A machine winds 48 turns of 0.8 mm wire (0.89 over enamel) round each stator tooth. At the tooth's rear end the wire needs a smooth insulating support and a place to finish. Datum: the core's end face, z = 0, with y along the tooth from the motor's axis.

- Tooth 6 mm wide, from y = 21 to 34.7.
- Oblong hole in the core at y = 36.9, 3.2 mm along y by 2 across, free for locating.
- Slot insulation stands 3 mm past the core along both flanks.
- Two terminal pins, 1 mm square, at (±4.5, 36.2), held 4 mm deep. The wire ends are wrapped and fused on them, and they are then soldered.
- The circuit board's underside rests at z = 11.
- Neighbouring teeth at 30°; housing bore radius 40.5.
- Class F heat, resin all round.

Twelve to a motor makes 240,000 a year.

Wire tension, fusing and soldering all load this small piece while hot, so it is moulded in PPS-GF40.

A saddle as wide as the tooth rises 5 mm, with 2 mm radii over which the wire bends. It is cored from below to even walls of 1.6 mm. An inner wall 7.5 mm high keeps the turns from sliding toward the bore. The outer wall is 3 mm thick and 14 wide, and its top, at 8.2 mm, is the ledge for the pins. That is level with the fourth layer; the last four turns lie above it and rely on winding tension until the resin sets.

The pin bores are round, 1.32 mm, while a 1 mm square pin measures 1.41 over its corners. Only the corners bite, so the ledge doesn't split. A notch 1.2 mm wide leads the starting wire down to the first layer.

A post carries the board at 11 mm. An oblong stud, 2.5 mm long, presses into the core and stops the cap from turning. A solid stud 0.08 oversize would be too tight: on a width of 2.08 that is a squeeze of 3.8%, and PPS-GF40 bears about 2%, so it would shave or crush in the steel hole. The stud's body is therefore 3.1 by 1.8 mm, free in the hole, and carries two crush ribs on each flat, 0.3 mm wide and near its ends, that measure 2.08 across. Each rib stands 0.14 mm high and gives up 0.04, so only the ribs give way. Their tips slope in, to start them in the hole.

CAD program (CadQuery, mm):

```python
"""Rear insulator."""

import cadquery as cq

TOOTH_W = 6
TIP_Y = 21
YOKE_Y = 34.7
STUD_Y, STUD_W, STUD_L, STUD_H, STUD_PRESS = 36.9, 2, 3.2, 2.5, 0.08  # width and length are the hole's; only the ribs are pressed
STUD_FREE_W, STUD_FREE_L = 0.2, 0.1  # the stud's body is this much smaller than the hole
CRUSH_AT, CRUSH_W = 0.4, 0.3  # the ribs' distance from the stud's middle, and their width
LINER_OVER = 3
SADDLE_R = 2
SADDLE_H = LINER_OVER + SADDLE_R
INNER_WALL_H, OUTER_WALL_W, OUTER_WALL_T, LEDGE_H, BOARD_SEAT_H = 7.5, 14, 3, 8.2, 11
TERMINAL_IN = 4
TERMINAL_BORE = 1.32
TERMINALS = [(4.5, 36.2), (-4.5, 36.2)]  # a coil's start and finish
NOTCH_X, NOTCH_W = 1.7, 1.2  # leads the start down to the first layer


def block(width, y0, y1, height, radius, taper, corners=None):
    """A drafted block from y0 to y1, standing on z = 0, with rounded corners."""
    sketch = cq.Sketch().rect(width, y1 - y0).vertices(corners).fillet(radius)
    return cq.Workplane(origin=(0, (y0 + y1) / 2, 0)).placeSketch(sketch).extrude(height, taper=taper)


def cap_body():
    """A tooth's end cap: a saddle for the coil between two walls. The rear one has a ledge for the terminals and a post for the board."""
    saddle_l = YOKE_Y - TIP_Y + 1
    wall_y = YOKE_Y + OUTER_WALL_T / 2
    notch = (
        cq.Workplane(origin=(NOTCH_X, wall_y, SADDLE_H))
        .rect(NOTCH_W, OUTER_WALL_T + 0.4)
        .extrude(LEDGE_H - SADDLE_H, taper=-1)
    )
    return (
        cq.Workplane(origin=(0, (TIP_Y + YOKE_Y) / 2, 0))
        .box(TOOTH_W, saddle_l, SADDLE_H, centered=(True, True, False))
        .faces(">Z")
        .edges("|Y")
        .fillet(SADDLE_R)
        .union(block(8.4, TIP_Y - 1.1, TIP_Y, INNER_WALL_H, 0.5, 0.6))
        .union(block(OUTER_WALL_W, YOKE_Y, YOKE_Y + OUTER_WALL_T, LEDGE_H, 0.6, 0.6))
        .union(block(6, YOKE_Y + 1, STUD_Y + STUD_L / 2 + 0.4, 1.6, 1, 1, ">Y"))
        .union(cq.Solid.makeCone(0.9, 0.8, BOARD_SEAT_H - LEDGE_H, pnt=cq.Vector(0, wall_y, LEDGE_H)))
        .cut(notch)
    )


def insulator():
    """The cap, cored out under its saddle; an oblong stud, pressed into the core, holds and clocks it for winding."""
    stud = (
        cq.Workplane(origin=(0, STUD_Y, 0))
        .slot2D(STUD_L - STUD_FREE_L, STUD_W - STUD_FREE_W, 90)
        .extrude(-STUD_H)
        .faces("<Z")
        .edges()
        .chamfer(0.3)
    )
    crest = (STUD_W + STUD_PRESS) / 2
    right = [(crest, 0), (crest, 0.9 - STUD_H), (crest - 0.2, 0.4 - STUD_H)]
    rib = right + [(-x, z) for x, z in reversed(right)]
    for side in (-1, 1):  # crush ribs on both flats, which slope in at their tips
        stud = stud.union(
            cq.Workplane("XZ", origin=(0, STUD_Y + side * CRUSH_AT, 0))
            .polyline(rib)
            .close()
            .extrude(CRUSH_W / 2, both=True)
        )
    core = block(2.8, TIP_Y + 1, YOKE_Y - 1, SADDLE_H - 1.6, 0.8, 1)
    return cap_body().cut(core).union(stud)


terminal_holes = (
    cq.Workplane(origin=(0, 0, LEDGE_H))
    .pushPoints(TERMINALS)
    .circle(TERMINAL_BORE / 2)
    .extrude(-TERMINAL_IN)
)

result = insulator().cut(terminal_holes)
```
